- Holds a robot's tilting tool head between two arms and houses its drives. Datum: the tilt axis and the middle plane.
- Forearm: face 268 behind the axis, Ø60 spigot 55 long, four M8 at ±41, ±41, one Ø6 pin.
- Near side: reducer sleeve, Ø92 inside a Ø115 flange that seats 67.8 from the middle; twelve M5 on Ø100.
- Far side: bearing Ø80 x 13 from 70 outward, with a Ø72 seal inside it. Its retainer takes eight M4 on Ø94, and a Ø6 setting pin for the head passes through the arm 48 in front of the axis.
- Both sides: Ø52 shaft cartridges 170 behind the axis, flanges seated at 88 with four M4 on Ø62; a 12 mm belt to the tilt axis runs at 106.5 and needs an adjustable idler. A cover over each belt seats on a gasket at 100, with six M4.
- Mitre gears up to Ø51 meet between the cartridges, in grease.
- The Ø130 head swings 125° up and 145° down; its hub is 108 wide.
- Roll and tilt torque 304 N m each; 350 N m bending at the forearm.
- IP65, 300 a year.

So many rooms in one light piece call for a cored sand casting in aluminium A356, with the seats bored from each side.

The throat follows the head. Its flanks lie 66.5 mm from the head's centreline at both ends of the swing, 1.5 mm clear. They would meet 93 mm behind the axis, and a 26 mm radius rounds that corner. The arms stand 134 mm apart, with bosses closing to 112 round the hub.

Behind the throat is a closed grease room. It is Ø59 round the large gears, which leaves them 4 mm, and has plugs for fresh and old grease. The belts run outside it, 100.5 to 112.5 mm from the middle. That is just beyond the fork's faces, which are 200 mm apart, so the belts lie over oval recesses 12 mm deep and under the covers. Each recess has a threaded boss for its idler.

At the rear, four M8 lie 58 mm from the roll axis. At 20 kN each and friction 0.1 they hold 4 x 20 x 0.1 x 58 = 464 N m, above the 304 needed. The forearm's flange is cast aluminium too, and a bare Ø13 head over its Ø9 hole would press it with 290 MPa and sink in. Each screw therefore needs a hardened washer Ø15 x 1.6, which brings that down to 177 MPa. The Ø60 bore centres the fork.

The model, in CadQuery:

```python
"""Wrist fork. The origin is on the tilt axis, J5, in the middle plane: x is up, y runs along J5 to the far side, z points forward, away from the forearm.
J3 is the elbow's axis, and the nose is the round Ø130 part of the head."""

from math import atan2, cos, degrees, radians, sin, tan
import cadquery as cq

FORE_L = 1050  # J3 to the wrist centre, along the forearm
J5_UP = 125
J5_DOWN = 145
NEAR = cq.Location((0, 0, 0), (1, 0, 0), 90)  # turn z to -y, +y, -z
FAR = cq.Location((0, 0, 0), (1, 0, 0), -90)
FLIP = cq.Location((0, 0, 0), (1, 0, 0), 180)
PITCH = {4: 0.7, 5: 0.8, 6: 1, 8: 1.25}
POINT = tan(radians(20))  # height of a 140 degree drill point per mm of radius
DOWELS = {6: 16}  # ISO 2338, diameter and length: each stands half in either piece
RUNOUT = 3  # pitches that a blind hole is drilled past its thread


def spaced(count, start=0):
    return [start + 360 * k / count for k in range(count)]


def spots(face, points):
    return [face * cq.Location((x, y, 0)) for x, y in points]


def ring(face, r, angles):
    return spots(face, [(r * cos(radians(a)), r * sin(radians(a))) for a in angles])


def corners(x, y):
    return [(x, y), (-x, y), (-x, -y), (x, -y)]


def up(z):
    return cq.Location((0, 0, z))


def down(z):
    return up(z) * FLIP


def on(place):
    return cq.Workplane(cq.Plane(place))


def plate(points, radii, half):
    """Extrudes an outline (x, z) to either side of the middle plane; radii rounds the corners that it names by number."""
    solid = cq.Workplane("XZ", origin=(0, half, 0)).polyline(points).close().extrude(2 * half)
    for k, radius in radii.items():
        x, z = points[k]
        solid = solid.edges(cq.selectors.NearestToPointSelector((x, 0, z))).fillet(radius)
    return solid


def spin(points, *places):
    """Revolves a section (r, z) about the z of each place."""
    solid = cq.Workplane("XZ").polyline(points).close().revolve(360, (0, 0, 0), (0, 1, 0))
    return solid.newObject([solid.val().moved(place) for place in places])


def bore(at, d, depth, lead=0.0):
    """A round recess under a face, with a lead-in chamfer."""
    mouth = [(d / 2, -lead), (d / 2 + lead, 0), (d / 2 + lead, 0.01)] if lead else [(d / 2, 0.01)]
    return spin([(0, -depth), (d / 2, -depth), *mouth, (0, 0.01)], at)


def holes(places, d, depth, pitch=0, blind=False):
    """Like holes in one face. Each place lies at a mouth, with z out of the metal.
    The d of a tapped hole is the major diameter."""
    r, core = d / 2, round(d - pitch, 2) / 2
    drilled = depth + RUNOUT * pitch * blind
    pilot = [(core, -depth), (core, -drilled)] if blind and pitch else []
    return spin([(0, 0.01), (r, 0.01), (r, -depth), *pilot, (0, -drilled - core * POINT * blind)], *places)


def tapped(places, m, depth, blind=True, pitch=0):
    return holes(places, m, depth, pitch or PITCH[m], blind)


CUP_BOLT_R = 50
CUP_DEPTH = 23.8
BLOCK_U1 = 782
BLOCK_HALF = 54
BLOCK_SCREW = 41
SPIGOT_D = 60
SPIGOT_U = 837
CROSS_C = 170  # cross shafts behind J5

FORK_R, FORK_OVAL, FORK_T, FORK_GAP_T, FORK_BOSS_T = 70, 150, 100, 67, 56
POCKET_R, POCKET_T, DEEP_T = 58, 88, 74  # belt rooms
COVER_SCREW_R = 64
COVER_SCREW_PITCH = 114
NOSE_R = 65
THROAT = NOSE_R + 1.5  # from the nose's axis at either end of its swing
CARTRIDGE_D = 52
CARTRIDGE_SCREW_R = 31
CUP_BOSS_FACE_T = 47
SLEEVE_D = 92
SLEEVE_OD = 115
SLEEVE_T = 3
FAR_BEARING_T = 70
FAR_SEAL = (55, 72, 8)
GEAR_ROOM, GEAR_WALL, GEAR_T = 59, 5, 21  # cored round each large mitre gear, which it clears by 4 mm; from GEAR_T outward the throat bulges over it, beside the round nose
WRIST_PIN, J5_PIN_R = 6, 48  # the J5 setting pin goes through the far arm into the tilt housing
CUP_T = CUP_BOSS_FACE_T + CUP_DEPTH
BELT_RUNS = [  # x from J5 to the cross shaft
    NEAR * cq.Location((0, 0, 0), (0, 0, 1), -90),
    FAR * cq.Location((0, 0, 0), (0, 0, 1), 90),
]
IDLER_Y, IDLER_THROW = 29.5, 3  # each belt's idler, on an eccentric in the middle of its travel
IDLER = cq.Location((CROSS_C / 2, IDLER_Y, 0))
CROSS = up(-CROSS_C)
FORK_REAR = BLOCK_U1 - FORE_L
OVAL = up(-FORK_OVAL / 2)
COVER_SCREWS = [(0, s * (FORK_OVAL / 2 + COVER_SCREW_R)) for s in (1, -1)] + corners(COVER_SCREW_R, COVER_SCREW_PITCH / 2)
FORK_PORT = cq.Location((66, 0, -139), (0, 1, 0), 90)
FORK_OUTLET = cq.Location((-BLOCK_HALF - 1, 0, -207.5), (0, 1, 0), -90)  # for the old grease
FORK_PIN = up(J5_PIN_R) * FAR * up(POCKET_T)
FORK_IDLERS = [run * IDLER * cq.Location((IDLER_THROW, 0, POCKET_T)) for run in BELT_RUNS]
ROLLER_BEARING = (50, 80, 13)


def throat():
    """Points (x, z) where the two limits of the nose's swing leave the fork, and where they cross."""
    a, b, gap = radians(180 - J5_UP), radians(180 - J5_DOWN), THROAT
    s = (gap / cos(a) + gap / cos(b)) / (tan(a) + tan(b))
    return [(90, -(90 + gap / cos(a)) / tan(a)), (s * tan(a) - gap / cos(a), -s), (-90, -(90 + gap / cos(b)) / tan(b))]


def fork_gap():
    """Between the arms, where the nose swings."""
    gap = plate([(90, 90), *throat(), (-90, 90)], {2: 26}, FORK_GAP_T)
    top = FORK_GAP_T + 1
    gear_r = GEAR_ROOM / 2 + 1 * GEAR_WALL
    for side in (NEAR, FAR):
        gap = gap.cut(spin([(0, FORK_BOSS_T), (FORK_R - 5, FORK_BOSS_T), (FORK_R - 1, top), (0, top)], side))
        gap = gap.cut(spin([(0, 0), (GEAR_ROOM / 2 - 2, 0), (gear_r, GEAR_T), (gear_r, top), (0, top)], CROSS * side))
    return gap.union(on(FORK_PORT).circle(10).extrude(12))


def fork_body():
    h = BLOCK_HALF  # square, with draft from both middle planes
    body = (
        cq.Workplane("XY", origin=(0, 0, FORK_REAR))
        .polyline([(h + 1, 0), (h, h), (0, h + 1), (-h, h), (-h - 1, 0), (-h, -h), (0, -h - 1), (h, -h)])
        .close()
        .extrude(70)
        .edges("|Z")
        .filter(lambda e: abs(e.Center().x) > 1 and abs(e.Center().y) > 1)
        .fillet(8)
    )
    r = FORK_R + 2
    for side in (NEAR, FAR):
        body = body.union(
            on(OVAL * side).slot2D(FORK_OVAL + 2 * r, 2 * r, 90).extrude(FORK_T, taper=degrees(atan2(2, FORK_T)))
        )
    oblong = cq.Sketch().rect(96, 62).vertices().fillet(14)
    for side in (NEAR, FAR):
        body = body.cut(
            on(OVAL * side * up(POCKET_T)).slot2D(FORK_OVAL + 2 * POCKET_R, 2 * POCKET_R, 90).extrude(20)
        )
        body = body.cut(on(up(-97) * side * up(DEEP_T)).placeSketch(oblong).extrude(20, taper=-3))
    for place in FORK_IDLERS:
        body = body.union(on(place * up(DEEP_T - POCKET_T)).circle(15).extrude(POCKET_T - DEEP_T))
    return body


def fork_room():
    """Grease chamber of the mitre gears."""
    room = plate(
        [(-26, -206), (-26, -163), (4, -120), (38, -118), (56, -128), (56, -166), (42, -195), (26, -206)],
        {2: 10, 3: 10, 4: 8, 5: 20},
        40,
    )
    r = (CARTRIDGE_D + 1) / 2
    return (
        room.union(
            spin(
                [(0, -40), (r, -40), (r, GEAR_T - 7), (GEAR_ROOM / 2, GEAR_T), (GEAR_ROOM / 2, 40), (0, 40)],
                CROSS * NEAR,
            )
        )
        .union(on(CROSS * down(-12)).circle(GEAR_ROOM / 2).extrude(24))
        .union(on(up(FORK_REAR - 5)).circle(CARTRIDGE_D / 2 + 1).extrude(-CROSS_C - FORK_REAR - 9))
    )


fork = fork_body().cut(fork_gap()).cut(fork_room())

bores = [
    bore(NEAR * up(POCKET_T), SLEEVE_OD, POCKET_T - CUP_T + SLEEVE_T),
    bore(NEAR * up(CUP_T - SLEEVE_T), SLEEVE_D, CUP_T - SLEEVE_T - FORK_BOSS_T + 1, 0.5),
    bore(FAR * up(POCKET_T), ROLLER_BEARING[1], POCKET_T - FAR_BEARING_T, 0.5),
    bore(FAR * up(FAR_BEARING_T), FAR_SEAL[1], FAR_BEARING_T - FORK_BOSS_T + 1, 0.5),
    bore(CROSS * NEAR * up(POCKET_T), CARTRIDGE_D, POCKET_T - 39, 0.5),
    bore(CROSS * FAR * up(POCKET_T), CARTRIDGE_D, POCKET_T - 39, 0.5),
    bore(down(FORK_REAR), SPIGOT_D, SPIGOT_U + 1 - BLOCK_U1, 0.5),
]

drillings = [
    # covers
    *[tapped(spots(OVAL * side * up(FORK_T), COVER_SCREWS), 4, 9.5) for side in (NEAR, FAR)],
    # cartridges
    *[tapped(ring(CROSS * side * up(POCKET_T), CARTRIDGE_SCREW_R, spaced(4, 45)), 4, 9) for side in (NEAR, FAR)],
    # idlers
    *[tapped([place], 6, 12) for place in FORK_IDLERS],
    # cup
    tapped(ring(NEAR * up(CUP_T - SLEEVE_T), CUP_BOLT_R, spaced(12)), 5, CUP_T - SLEEVE_T - FORK_BOSS_T, blind=False),
    # bearing retainer
    tapped(ring(FAR * up(POCKET_T), 47, spaced(8, 22.5)), 4, 10),
    # block, with its dowel
    tapped(spots(down(FORK_REAR), corners(BLOCK_SCREW, BLOCK_SCREW)), 8, 18),
    holes(spots(down(FORK_REAR), [(BLOCK_SCREW, 0)]), 6, DOWELS[6] / 2 + 1, blind=True),
    # grease port, for a taper plug DIN 906, and outlet
    tapped([FORK_PORT], 10, 13, blind=False, pitch=1),
    tapped([FORK_OUTLET], 8, 10, pitch=1),
    holes([FORK_OUTLET], 7, BLOCK_HALF + 3 - CARTRIDGE_D / 2),
    # J5 setting pin and its plug
    holes([FORK_PIN], WRIST_PIN, POCKET_T - FORK_BOSS_T),
    tapped([FORK_PIN], 8, 10, pitch=1),
]

for tool in bores + drillings:
    fork = fork.cut(tool)

result = fork
```
